The two halves of a slot die are clamped together, and what lies between them forms the slot. I need that spacer: it must leave a slot 300 mm wide and 0.06 mm high and seal the rest against ink at 6 bar.

Zero is the middle of the lips. The lapped faces are 328 mm long and 70 mm high. One half has an ink channel along the slot, from 18 to 26 mm up. M6 bolts cross the joint: six at 49.5 mm pitch, both 33 and 60 mm up, and two at each end, at ±156 mm, 17 and 52 mm up. At ±140 mm, 60 mm up, two more push the halves apart for cleaning. Two 6 mm pins stand at ±110 mm, 60 mm up.

Users take the spacer out, wipe it and hang it back on the pins. It must never stick out past the lips. The ink contains DMF or NMP. One per machine, 60 machines a year.

Flow through a slot goes with the cube of its height, so 1 µm of unevenness in 60 µm changes it by about 3 x 1 / 60 = 5 %. I therefore take the height from rolled foil and only etch the outline: 304 shim foil, 0.06 mm thick. A laser would leave a burr, and a few µm of it would hold the lapped faces apart.

The opening is 300 mm wide and runs from the lower edge to 26 mm, the top of the ink channel. A 14 mm leg at each side closes the slot's ends. Above the opening 3.7 mm of foil is left below the lower row of bolt holes. These are 6.6 mm, so the bolts don't pull on the foil.

The pins do the locating. The left one has a 6.05 mm hole, the right one a slot 7 mm long, which allows for errors in the pins' distance. Hanging on both pins, the foil sits (6.05 - 6) / 2 = 0.025 mm low. If one side is pushed up, the other end of the foil hangs 0.025 x 164 / 110 = 0.037 mm low. With a setback of only 0.03 mm it could stick out past the lips by 0.007 mm, and by more with the errors of etching. With 0.02 mm of error at each edge, the end comes 0.045 x 164 / 110 + 0.02 = 0.087 mm low. I therefore set the lower edge back by 0.1 mm, which keeps it behind the lips by at least 0.013 mm.

The part in OpenSCAD (millimetres):

```openscad
// Die shim. Hangs on the shanks of the die's two pins, by a hole and a slot.

$fn = 96;

DIE_L = 328;
DIE_H = 70;
LIP_Z = 389;
DIE_BOLT_PITCH = 49.5;
DIE_BOLT_Z = 449;
DIE_END_DX = 156;
DIE_END_Z = [406, 441];
COAT_W = 300;
SHIM_T = 0.06;
CAVITY_Z = 411;
CAVITY_R = 4;
DIE_CLAMP_Z = 422;  // a second row of bolts, from behind, clamps the shim just above the manifold
DIE_DOWEL_DX = 110;
SHIM_DOWEL_HOLE = 6.05;
SHIM_DOWEL_SLOT = 7;
SHIM_SETBACK = 0.1;  // tilted on its pins, and with the errors of etching, the shim comes up to 0.087 low
DIE_JACK_DX = 140;
CLEARANCE = 6.6;  // M6

function pair(middle, offset) = [middle - offset, middle + offset];
function row(middle, pitch, count) = [for (k = [0 : count - 1]) middle + pitch * (k - (count - 1) / 2)];

// Holes at every crossing of xs and zs; zs are heights in the machine, where the lips lie at LIP_Z.
module drill(xs, zs, d) {
    for (x = xs, z = zs)
        translate([x, z - LIP_Z]) circle(d = d);
}

module oblong(u, v, r) {
    offset(r = r) square([u - 2 * r, v - 2 * r], center = true);
}

module slot(length, d) {
    hull()
        for (x = pair(0, (length - d) / 2))
            translate([x, 0]) circle(d = d);
}

// The shim seen from the front: x across, y up.
module outline() {
    difference() {
        translate([-DIE_L / 2, SHIM_SETBACK]) square([DIE_L, DIE_H - SHIM_SETBACK]);
        oblong(COAT_W, 2 * (CAVITY_Z - LIP_Z + CAVITY_R), CAVITY_R);

        // die bolts, jacks and clamp bolts
        drill(row(0, DIE_BOLT_PITCH, 6), [DIE_BOLT_Z, DIE_CLAMP_Z], CLEARANCE);
        drill(pair(0, DIE_END_DX), DIE_END_Z, CLEARANCE);
        drill(pair(0, DIE_JACK_DX), [DIE_BOLT_Z], CLEARANCE);

        // dowels
        drill([-DIE_DOWEL_DX], [DIE_BOLT_Z], SHIM_DOWEL_HOLE);
        translate([DIE_DOWEL_DX, DIE_BOLT_Z - LIP_Z]) slot(SHIM_DOWEL_SLOT, SHIM_DOWEL_HOLE);
    }
}

translate([0, SHIM_T, 0])
    rotate([90, 0, 0])
        linear_extrude(height = SHIM_T)
            outline();
```
